A toy quadcopter's battery is taken out by hand for every charge, through this door in the belly. 200,000 a year. Distances in mm behind the hinge axis, heights from the body's underside.

- Opening 26.2 wide, from 3.0 ahead of the axis to 63.2 behind it.
- Hinge axis 1.8 high. Two knurled pins, 1.5 × 6, enter from the sides and end 9.1 from the centreline.
- The rear wall has a window 11 wide, with a sill 1.5 high to latch over. Just ahead of it, from 57.2 to 62.6, there is free height up to 16.
- Battery 25 × 42 × 8, centred 32.3 behind, underside 3.4 high; it warms up in flight. Two foam pads, 7 × 20 × 3, go between it and the door.
- Two walls cross the bay at the battery's ends. The front one, from 8.3 to 9.5, ends 3.1 high; the rear one, from 55.1 to 56.3, comes down to 0.9 and stops the shut door.
- Opens at least 110°, without tools.

Plate, hinge knuckles and latch are moulded as one piece in ABS, so the hinge needs only its two pins.

The plate is 25.8 mm wide and 0.9 mm thick, with 0.2 mm of play at each side. The pins press into 1.485 mm bores in knuckles 3.6 mm wide. With the axis 3 mm behind the front wall, the door swings to 118° before its face meets the wall's edge.

The latch is a U, 10 mm wide, that rises 13.5 mm above the plate into the free height. Both legs bend, which spreads the strain of each opening. Its barb hooks 0.7 mm over the sill, and a tab 1.8 mm below the door takes the thumb.

An open door gets leaned on, so ribs outside and gussets inside carry that push into the knuckles. Two rows of seven slots let heat out near the battery's ends.

CAD program (CadQuery, mm):

```python
"""Battery door. x runs across, y forward and z up; the hinge axis is at y = 35, z = -13.6, and the body's underside at z = -15.4."""

import math
import cadquery as cq

WALL = 0.9
DRAFT, RIB_DRAFT = 3, 0.75
CORNER_RADIUS, ROOT_RADIUS, SEAT_RADIUS = WALL / 2, WALL / 3, 0.2  # inside corners: between walls, at the foot of a rib or boss, and close round a part that sits there
KEEL_DEPTH = 15.4
BAY_HALF, BAY_REAR, BAY_FRONT = 13.1, -28.2, 38
DOOR_PLAY, KNUCKLE_RADIUS, KNUCKLE_WIDTH, HINGE_GAP = 0.2, 1.8, 3.6, 3
HINGE_Y, HINGE_Z = BAY_FRONT - HINGE_GAP, KNUCKLE_RADIUS - KEEL_DEPTH
PIN_D = 1.5
PIN_PRESS = 0.015
LATCH_WIDTH = 10
LATCH_LEG = 1.6
LATCH_TOP = -0.9
LATCH_CATCH = 0.7
LATCH_LEAN = 4.5
THUMB = 1.8
LATCH_ROOT, LATCH_BEND, SILL_Z = BAY_REAR + DOOR_PLAY + 2 * LATCH_LEG + 2.6, LATCH_LEG + 0.6, 1.5 - KEEL_DEPTH
DOOR_RIB, GUSSET, DOOR_VENTS = 1.4, 11, (20.5, -14.5)
DOOR_RIB_LINE = [(-20, 0), (2.6, 2.2), (22.6, 3.6), (29, 3.6), (31.6, 0)]  # y and depth under the door


def tan(degrees):
    return math.tan(math.radians(degrees))


def rib(length, width, z0, z1, draft=RIB_DRAFT):
    """A rib or core of that size at z0, which narrows toward z1."""
    less = 2 * abs(z1 - z0) * tan(draft)
    return (
        cq.Workplane("XY", origin=(0, 0, z0))
        .rect(length, width)
        .workplane(offset=z1 - z0)
        .rect(length - less, width - less)
        .loft(ruled=True)
    )


def footed(core, z):
    """A rib with its root radius, on a strip of the wall whose face is at the height z."""
    size = core.val().BoundingBox()
    strip = cq.Workplane("XY", origin=(0, 0, z - WALL)).box(
        size.xlen + 3 * ROOT_RADIUS, size.ylen + 3 * ROOT_RADIUS, WALL, centered=(True, True, False)
    )
    x, y = size.xlen / 2 + 0.1, size.ylen / 2 + 0.1
    foot = cq.selectors.BoxSelector((-x, -y, z - WALL - 0.1), (x, y, z + 0.1), boundingbox=True)
    return core.union(strip).edges(foot).fillet(ROOT_RADIUS)


half, inner, rear, leg = BAY_HALF - DOOR_PLAY, WALL - KEEL_DEPTH, BAY_REAR + DOOR_PLAY, LATCH_LEG
crest = LATCH_TOP - LATCH_BEND
front, back = LATCH_ROOT - (crest - inner) * tan(DRAFT), rear + (crest - inner) * tan(LATCH_LEAN)
barb, brace = SILL_Z + DOOR_PLAY, HINGE_Z + 2.6
web = footed(rib(DOOR_RIB, 4 * BAY_FRONT, inner, 0).union(rib(DOOR_RIB, 4 * BAY_FRONT, inner, inner - 5)), inner)  # the section of a gusset and its rib

# room for the latch
room = (
    cq.Workplane("XY", origin=(0, LATCH_ROOT - leg / 3 - 5, -KEEL_DEPTH))
    .box(LATCH_WIDTH + 2.4, 10, WALL, centered=(True, True, False))
    .edges("|Z")
    .fillet(CORNER_RADIUS)
)
plate = (
    cq.Workplane("XY", origin=(0, rear, -KEEL_DEPTH))
    .box(2 * half, HINGE_Y + KNUCKLE_RADIUS - rear, WALL, centered=(True, False, False))
    .edges("|Z and <Y")
    .fillet(WALL)
    .cut(room)
)

# a U spring with a ramped barb and a thumb tab; its legs meet before it is overstrained
latch = (
    cq.Workplane("YZ", origin=(-LATCH_WIDTH, 0, 0))
    .polyline([
        (front, crest), (LATCH_ROOT, inner), (LATCH_ROOT + 1, inner), (LATCH_ROOT + 1, -KEEL_DEPTH),
        (LATCH_ROOT - leg, -KEEL_DEPTH), (LATCH_ROOT - leg, inner), (front - leg, crest),
    ])
    .threePointArc(((front + back) / 2, LATCH_TOP - leg - 0.1), (back + leg, crest))
    .polyline([
        (back + leg, crest), (rear + leg, inner), (rear + leg, -KEEL_DEPTH - THUMB), (rear, -KEEL_DEPTH - THUMB), (rear, barb),
        (BAY_REAR - LATCH_CATCH, barb), (BAY_REAR - LATCH_CATCH, barb + 0.5), (rear + 3.3 * tan(LATCH_LEAN), inner + 3.3), (back, crest),
    ])
    .threePointArc(((front + back) / 2, LATCH_TOP - 0.1), (front, crest))
    .close()
    .extrude(2 * LATCH_WIDTH)
    .edges(cq.selectors.NearestToPointSelector((0, LATCH_ROOT, inner)))
    .fillet(CORNER_RADIUS)
    .edges(cq.selectors.NearestToPointSelector((0, rear, barb)))
    .fillet(SEAT_RADIUS)
    .intersect(
        rib(LATCH_WIDTH, 4 * BAY_FRONT, inner, 0).union(rib(LATCH_WIDTH, 4 * BAY_FRONT, inner, inner - 2 * THUMB))
    )
)

# a gusset inside and a rib outside carry a push on the open door to the knuckle
gusset = (
    cq.Workplane("YZ", origin=(-half, 0, 0))
    .polyline([
        (HINGE_Y - 1, inner), (HINGE_Y - 1, brace), (HINGE_Y - 5, brace), (HINGE_Y - GUSSET, inner),
        *[(y, -KEEL_DEPTH - depth) for y, depth in DOOR_RIB_LINE],
    ])
    .close()
    .extrude(2 * half)
)
lug = (
    cq.Workplane("YZ", origin=(half - KNUCKLE_WIDTH, HINGE_Y, HINGE_Z))
    .circle(KNUCKLE_RADIUS)
    .extrude(KNUCKLE_WIDTH)
    .polyline([(KNUCKLE_RADIUS, 0), (-KNUCKLE_RADIUS, 0), (-KNUCKLE_RADIUS - 0.2, -KNUCKLE_RADIUS), (KNUCKLE_RADIUS, -KNUCKLE_RADIUS)])
    .close()
    .extrude(KNUCKLE_WIDTH)
    .moveTo(0, 0)
    .circle((PIN_D - PIN_PRESS) / 2)
    .cutBlind(KNUCKLE_WIDTH)
    .cut(rib(2 * (half - KNUCKLE_WIDTH), 4 * BAY_FRONT, -KEEL_DEPTH, 0, -1))
    .union(web.translate((half - DOOR_RIB, 0, 0)).intersect(gusset))
)

# cross rib from side to side, close to where the open door meets the front wall's edge
cross_rib = footed(rib(2 * (half - DOOR_RIB), 1.1, inner, brace), inner).translate((0, HINGE_Y - KNUCKLE_RADIUS + 0.4, 0))

# vents at both ends of the cell
vents = (
    cq.Workplane("XY", origin=(0, 0, -KEEL_DEPTH))
    .pushPoints([(3 * i, y) for y in DOOR_VENTS for i in range(-3, 4)])
    .slot2D(8, 1.4, 90)
    .extrude(WALL)
)

result = (
    plate.union(latch)
    .union(lug)
    .union(lug.mirror("YZ"))
    .union(cross_rib)
    .edges()
    .filter(lambda e: abs(e.Center().x) > half - 0.01 and abs(e.Center().z + KEEL_DEPTH) < 1e-4)
    .fillet(ROOT_RADIUS)  # the open door clears the bay's round corners
    .cut(vents)
)
```
